Please design the upper cover of a round robot vacuum, which is also its rear outer wall. Millimetres: x left, y back, z up, zero on the floor under the centre.

- Support: nine screw tubes, tops at z 60, at (±46, −134), (±121, −77), (±141.5, 14), (±66, 135), (−88, −21).
- Laser unit: hangs below at z 72.4 from (−4, 3), (−32, −58), (46, −32), (27, −74). Its 61 mm head rises at (0, −36), under a turret with four diagonal screws on a 35 mm radius, seated at z 80.
- Bin (x −62 to 54, y 16 to 98) and tank (beside and behind it, to radius 148.5) lift out upward.
- Their lid turns on 2 mm pins at y 12, z 77.25. Magnets 8 × 2 at (74, 121) and (106, 93) end at z 76.
- Two 12 mm keys at (±11, −108); their rubber pad hangs on 3 mm pegs at (±24, −108).
- Fan air leaves at left, y 29 to 78, where the speaker sounds too.
- The front bumper's top is at z 77.4; its ends, at y 4.5, move back by 4. Stay within its 160 radius.
- The roller housing swings up about an axis at y −45, z 30. Stop its gear case at z 64.2, over x 78 to 80, y −12 to −2.

Lifting load 30 N; 100,000 yearly.

One piece has to carry the laser unit, lid and keys and still look clean outside, so I mould it in ABS with 2 mm main walls.

The front deck lies at z 80, just above the bumper. The rear deck drops to 74.5, so the lid can lie flush with the front. A collar hangs from the rear deck to z 60 round the bin and tank; it guides them in and stiffens the large opening. The rear wall starts at radius 158.6, inside the bumper's line, and leans 0.6 degrees for release.

Nine bosses reach down to the chassis tubes and take screws from below, so no screw shows on the decks. Four shorter ones carry the laser unit.

The air outlet is 21 slots, each about 15 mm long, in three columns. They taper inward for release, so in the wall they are 1.7 mm high at the front column and 1.5 mm at the back. One slide forms them all, because they point the same way. Two core pins form the hinge holes. The mould feeds beside the laser opening, where the turret hides the mark.

The model, in build123d:

```python
"""Top shell."""

from functools import cache
from math import atan2, cos, degrees, dist, radians, sin, tan
from build123d import *

WALL, THIN, DRAFT = 2.0, 1.5, 0.6
PIN_PRESS = 0.02
GLUE = 0.08
BIG, SMALL, TINY = 2.9, 2.2, 2.0  # thread-forming screws
PILOT = {BIG: 2.4, SMALL: 1.8, TINY: 1.6}
CLEAR = {BIG: 3.3, SMALL: 2.5, TINY: 2.1}
BOSS = {BIG: 6.0, SMALL: 4.6, TINY: 4.4}
COVE, SHUT = 0.75, 3.0  # the round in a moulding's inside corners; the lean of faces along which the mould's halves shut
SUB = Mode.SUBTRACT
BODY_R, HEIGHT = 160.0, 100.0
RIM_Z = 21.4
CASE_SCREWS = [(46, -134), (-46, -134), (121, -77), (-121, -77), (141.5, 14), (-141.5, 14), (-88, -21)]
CASE_SCREWS += [(66, 135), (-66, 135)]  # the two at the back
TUBE_D = 10.4
TUBE_Z = 60.0
SKIRT_R, SKIRT_Z0, SKIRT_Z1 = 158.6, 16.6, 72.5
SKIRT_END = [(148.5, 12.0), (158.0, 17.8)]
DECK_R, DECK_Z, DECK_Y = 151.0, 80.0, 9.0
REAR_DECK_Z, COLLAR_Z = 74.5, 60.0
GRILLE_ROWS, GRILLE_Z, GRILLE_PITCH, GRILLE_SLOT = 7, 32.0, 4.0, 1.8
GRILLE_COLUMNS = [(29, 44), (46, 61), (63, 78)]
KNUCKLE_R, KNUCKLE_X = 2.75, (130.0, 140.0)
HINGE_Y, HINGE_Z = DECK_Y + 3, DECK_Z - KNUCKLE_R
MAGNETS, MAGNET, MAGNET_Z = [(74, 121), (106, 93)], (8.0, 2.0), 76.0  # two pairs hold the lid shut over a full tank
KEYS, KEY_D, KEY_PEGS = [(-11, -108), (11, -108)], 12.0, [(-24, -108), (24, -108)]
CREASE_Z = 25.0
SHIFT = 0.25
TUNNEL_X = (-71.3, 78.0)
FLOAT_Y = -45.0
FLOAT_Z = 30.0
FLOAT_LIFT = 5.6
ROLLER_MOTOR_AT = (-21.0, 45.0)
ROLLER_STAGES = [(0.6, 12, 42), (0.7, 12, 30), (0.7, 30, 24)]
BIN = (-62.0, 54.0, 48.0, 97.5)
BIN_FRONT = 16.0
TANK_R = 148.5
TANK_GAP = (2.2, 5.5)
BAY_X = 59.4
SCAN_AT = (0.0, -36.0)
SCAN_TURN = -25.0
SCAN_RIM = 72.4
SCAN_EARS = [(-20, 33.5), (-20, -33.5), (40, 23), (40, -23)]
HEAD_R = 30.5
TURRET_LEG_R = 35.0
TURRET_LEGS = (45, 135, 225, 315)


def polar(r, angle, about=(0, 0)):
    return (about[0] + r * cos(radians(angle)), about[1] + r * sin(radians(angle)))


def heading(a, b):
    return degrees(atan2(b[1] - a[1], b[0] - a[0]))


def turned(p, angle, about=(0, 0)):
    return polar(dist(p, about), heading(about, p) + angle, about)


def spot(place, x, y):
    """Where a point of a placed sketch lies in plan."""
    return tuple((place * Pos(x, y)).position)[:2]


def centres(stage):
    return stage[0] * (stage[1] + stage[2]) / 2


SIDES = (1, -1)
ROLLER_CLUSTER = polar(centres(ROLLER_STAGES[0]), 0, ROLLER_MOTOR_AT)
SCAN_PLACE = Pos(*SCAN_AT) * Rot(0, 0, SCAN_TURN)
SCAN_POSTS = [spot(SCAN_PLACE, *p) for p in SCAN_EARS]
ALONG_X, ALONG_Y = Plane.YZ.location, Plane.XZ.location  # sketch (y, z) and rise along +x; sketch (x, z) and rise along -y


def rect(x0, x1, y0, y1, r=0.0, grow=0.0):
    """A rectangle between these limits, with corners of radius r, grown all round."""
    with BuildSketch() as sketch:
        with Locations(((x0 + x1) / 2, (y0 + y1) / 2)):
            w, h = abs(x1 - x0) + 2 * grow, abs(y1 - y0) + 2 * grow
            RectangleRounded(w, h, r + grow) if r and r + grow > 0 else Rectangle(w, h)
    return sketch.sketch


def figure(points=(), discs=(), r=0.0, grow=0.0):
    """A polygon and discs (centre, radius) as one outline, its corners rounded by r, grown all round."""
    with BuildSketch() as sketch:
        if points:
            turn = sum(a[0] * b[1] - a[1] * b[0] for a, b in zip(points, [*points[1:], points[0]]))
            Polygon(*(points if turn > 0 else points[::-1]), align=None)
        for at, radius in discs:
            with Locations(at):
                Circle(radius)
        if r:
            fillet(corners(sketch.face()), r)
        if grow:
            offset(amount=grow)
    return sketch.sketch


def corners(face):
    """The vertices at which an outline turns sharply."""
    found = []
    for v in face.vertices():
        ways = [e.tangent_at(t) for e in face.edges() for t in (0, 1) if (e.position_at(t) - Vector(v)).length < 1e-4]
        if abs(ways[0].dot(ways[1])) < 0.9995:
            found.append(v)
    return found


def pad(outline, z0, z1, draft=DRAFT):
    """The outline, at its size at z0, extruded to z1; it narrows on the way by the draft."""
    face = outline.faces()[0]
    solid = Solid.extrude(face.moved(Pos(0, 0, z0)), (0, 0, z1 - z0))
    if not draft:
        return solid
    sides = [f for f in solid.faces() if abs(f.normal_at().Z) < 0.5]
    return solid.draft(sides, Plane((0, 0, z0), z_dir=(0, 0, 1 if z1 > z0 else -1)), draft)


def block(x0, x1, y0, y1, z0, z1, draft=0.0):
    return pad(rect(x0, x1, y0, y1), z0, z1, draft)


def peg(at, z0, z1, d, draft=DRAFT):
    """A round of diameter d at z0, which narrows toward z1 by the draft."""
    plane, h = Plane((*at, z0), x_dir=(1, 0, 0), z_dir=(0, 0, 1 if z1 > z0 else -1)), abs(z1 - z0)
    return Solid.make_cone(d / 2, d / 2 - h * tan(radians(draft)), h, plane) if draft else Solid.make_cylinder(d / 2, h, plane)


def rod(at, z0, z1, d):
    return peg(at, z0, z1, d, 0)


def spun(profile, at=(0, 0), angle=360):
    """A profile of (radius, z) revolved about the upright through at."""
    face = Face(Wire.make_polygon([(r, 0, z) for r, z in profile]))
    return Solid.revolve(face, angle, Axis.Z).moved(Pos(*at))


def bore(at, z0, z1, d, lead=0.3, draft=0.0):
    """A hole from z0 to z1, with a lead-in chamfer at z0."""
    way = 1 if z1 > z0 else -1
    return spun([(0, z0), (d / 2 + lead, z0), (d / 2, z0 + way * lead), (d / 2 - abs(z1 - z0) * tan(radians(draft)), z1), (0, z1)], at)


def post(at, tip, root, screw):
    """A screw boss, at its size at the tip."""
    return peg(at, tip, root, BOSS[screw], -DRAFT)


def pilot(at, tip, end, screw):
    """The cored hole of a boss, as deep toward end as a core pin can stand."""
    return bore(at, tip, tip + max(min(end - tip, 10 * PILOT[screw]), -10 * PILOT[screw]), PILOT[screw], draft=DRAFT)


def rounded(solid, end, r=COVE):
    """This solid, with the edges of its lowest (0) or highest (-1) face rounded."""
    return solid.solid().fillet(r, solid.faces().sort_by(Axis.Z)[end].edges())


def roots(piece, z):
    """The edges in which walls, ribs and bosses meet the piece's flat faces at this height."""
    flats = piece.faces().filter_by(Plane.XY).filter_by_position(Axis.Z, z - 0.01, z + 0.01)
    return ShapeList(e for face in flats for e in face.edges() if piece.part.distance_to(e @ 0.5 + face.normal_at() * 0.5) < 0.05)


def both(*solids):
    """These and their mirror images on the robot's other side."""
    return [*solids, *(s.mirror(Plane.YZ) for s in solids)]


def gear_room(stage, shift=-SHIFT):
    """The inside radius of a gear case round this stage's wheel."""
    return stage[0] * (stage[2] / 2 + 1 + shift) + 0.8


def side_view(points, y0, y1):
    """A polygon of (x, z), from y0 to y1."""
    return pad(figure(points), -y0, -y1, 0).moved(ALONG_Y)


def front_view(points, x0, x1):
    """A polygon of (y, z), from x0 to x1."""
    return pad(figure(points), x0, x1, 0).moved(ALONG_X)


def tank_outline(grow=0.0):
    """The tank lies to the right of the bin and behind it."""
    with BuildSketch() as sketch:
        Circle(TANK_R + grow)
        x, y, end = BIN[0] - TANK_GAP[0] + grow, BIN[3] + TANK_GAP[1] - grow, BAY_X - 0.8 + grow
        Polygon((-BODY_R, BIN[2] - grow), (-BODY_R, BODY_R), (end, BODY_R), (end, y), (x, y), (x, BIN[2] - grow), align=None, mode=Mode.INTERSECT)
        with Locations(CASE_SCREWS[-1]):
            Circle(TUBE_D / 2 + 1.3 - grow, mode=SUB)
        fillet(corners(sketch.face()), 3)
    return sketch.sketch


def bay_outline(grow=0.0):
    with BuildSketch() as sketch:
        add(tank_outline(0.8 + grow))
        add(rect(BIN[0] - 3, BAY_X, BIN_FRONT - 3.4, BIN[3] + 12, 2, grow))
    return sketch.sketch


def rear_body(inset):
    """The outside of the rear wall and deck, or a skin inset inside it."""
    lean = (SKIRT_Z1 - SKIRT_Z0) * tan(radians(DRAFT))
    r, top = SKIRT_R - inset, REAR_DECK_Z - 0.9 * inset
    drum = spun([(0, SKIRT_Z0), (r, SKIRT_Z0), (r - lean, SKIRT_Z1 - inset / 2), (r - 4 + inset / 2, top), (0, top)])
    if inset == WALL:
        drum = drum.fillet(WALL / 2, drum.edges().filter_by(GeomType.CIRCLE).sort_by(Axis.Z)[1:])
    (x0, y0), (x1, y1) = SKIRT_END
    reach = (x1 + 10, y1 + 10 * (y1 - y0) / (x1 - x0))
    left = [(x0, y0 + inset * 1.15), (reach[0], reach[1] + inset * 1.15), (reach[0], BODY_R + 5)]
    return drum.moved(Rot(0, 0, -90)) & pad(figure(left + [(-x, y) for x, y in left[::-1]]), SKIRT_Z0, DECK_Z)


def grille_slots():
    return [pad(rect(y0, y1, z - GRILLE_SLOT / 2, z + GRILLE_SLOT / 2), BODY_R + 2, 128, DRAFT / 2).moved(ALONG_X)
            for y0, y1 in GRILLE_COLUMNS for z in (GRILLE_Z + k * GRILLE_PITCH for k in range(GRILLE_ROWS))]


def float_stop_z():
    return turned(ROLLER_CLUSTER, FLOAT_LIFT, (FLOAT_Y, FLOAT_Z))[1] + gear_room(ROLLER_STAGES[0]) + THIN


def jamb_y(z):
    """The front of the post in which the rear wall ends, inside the bumper; it leans, since the mould's halves shut along it."""
    return SKIRT_END[0][1] - 0.2 - (z - SKIRT_Z0) * tan(radians(SHUT))


def jamb():
    (x, y), z0, z1 = SKIRT_END[0], SKIRT_Z0, REAR_DECK_Z
    return side_view([(x, z0), (x + 1.3, z0), (x + 0.7, z1), (x - 0.6, z1)], 0, BODY_R) & front_view([(jamb_y(z0), z0), (y + 1.8, z0), (y + 1.8, z1), (jamb_y(z1), z1)], 0, BODY_R)


@cache
def make_top_shell():
    under, rear_under, step = DECK_Z - WALL, REAR_DECK_Z - 0.9 * WALL, SKIRT_END[0][0]
    ceiling = lambda p: under if p[1] < DECK_Y else rear_under
    with BuildPart() as shell:
        add(rear_body(0))
        add([rear_body(WALL), block(-step, step, 0, SKIRT_END[0][1] + 4, 0, rear_under, DRAFT / 10)], mode=SUB)
        add(grille_slots(), mode=SUB)
        # the decks and all that hangs from them
        add(spun([(0, under), (DECK_R, under), (DECK_R, DECK_Z - 0.8), (DECK_R - 0.8, DECK_Z), (0, DECK_Z)]) & block(-BODY_R, BODY_R, -BODY_R, DECK_Y, 0, HEIGHT))
        add([block(s * 100 - 0.6, s * 100 + 0.6, -104, DECK_Y - 1, under, under - 3) for s in SIDES] + [block(-66, 66, -124.6, -123.4, under, under - 3)])
        fillet(roots(shell, under), WALL / 4)
        riser = figure([(DECK_Y - 2 * WALL, under + 0.5), (DECK_Y, under + 0.5), (DECK_Y + 0.1, rear_under), (DECK_Y - 2 * WALL, rear_under)])
        riser = pad(riser, -step, step, 0).moved(ALONG_X) - rounded(block(-BODY_R, BODY_R, -BODY_R, DECK_Y - WALL, under, 0, -1), -1, WALL / 2)
        add([riser, block(-step, step, DECK_Y - 1, SKIRT_END[0][1] + 3, rear_under, REAR_DECK_Z)])
        add(front_view([(DECK_Y + 0.1, DECK_Z - 3.5), (DECK_Y + 1, DECK_Z), (DECK_Y - 1.1, DECK_Z)], -BODY_R, BODY_R), mode=SUB)  # room for the open lid
        add(pad(bay_outline(THIN + 0.3), rear_under + 0.5, COLLAR_Z))
        fillet(shell.edges(Select.NEW), WALL / 2)
        # the walls behind the bumper's ends
        add(both(*(block(step - 1.0, step + 0.1, y0, y1, z0, z1 + 0.5, -DRAFT) for y0, y1, z0, z1 in ((-8, DECK_Y - 1.5, CREASE_Z + 0.6, under), (3, SKIRT_END[0][1] + 1.5, RIM_Z + 0.2, rear_under))), jamb()))
        knuckle = figure([(DECK_Y - 1, REAR_DECK_Z - 1), (HINGE_Y + KNUCKLE_R, REAR_DECK_Z - 1), (HINGE_Y + KNUCKLE_R, HINGE_Z), (HINGE_Y, DECK_Z), (DECK_Y - 1, DECK_Z)], [((HINGE_Y, HINGE_Z), KNUCKLE_R)])
        add(both(pad(knuckle, *KNUCKLE_X, 0).moved(ALONG_X)))
        add([post(p, TUBE_Z, ceiling(p) + 0.5, BIG) for p in CASE_SCREWS] + [post(p, SCAN_RIM, under, SMALL) for p in SCAN_POSTS] + [rod(p, under, under - 3, 3) for p in KEY_PEGS])
        add(block(TUNNEL_X[1] + 0.3, TUNNEL_X[1] + 2.3, ROLLER_CLUSTER[0] - 7, ROLLER_CLUSTER[0] + 3, under, float_stop_z(), DRAFT))  # stops the roller housing
        add([peg(p, REAR_DECK_Z, MAGNET_Z, MAGNET[0] + 2.8) for p in MAGNETS])
        add([bore(p, MAGNET_Z, MAGNET_Z - MAGNET[1], MAGNET[0] + 2 * GLUE) for p in MAGNETS], mode=SUB)
        add([pad(bay_outline(), REAR_DECK_Z, COLLAR_Z), rod(SCAN_AT, under - 1, DECK_Z, 2 * HEAD_R + 2), *(rod(p, under, DECK_Z, KEY_D + 0.4) for p in KEYS)], mode=SUB)
        add([pilot(p, TUBE_Z, ceiling(p), BIG) for p in CASE_SCREWS] + [pilot(p, SCAN_RIM, under + 0.5, SMALL) for p in SCAN_POSTS], mode=SUB)
        add([rod(polar(TURRET_LEG_R, a, SCAN_AT), under, DECK_Z, CLEAR[BIG]) for a in TURRET_LEGS], mode=SUB)
        add(both(bore((HINGE_Y, HINGE_Z), KNUCKLE_X[1], KNUCKLE_X[0] + 0.9, 2 - PIN_PRESS).moved(ALONG_X)), mode=SUB)
    return shell.part


result = make_top_shell()
```
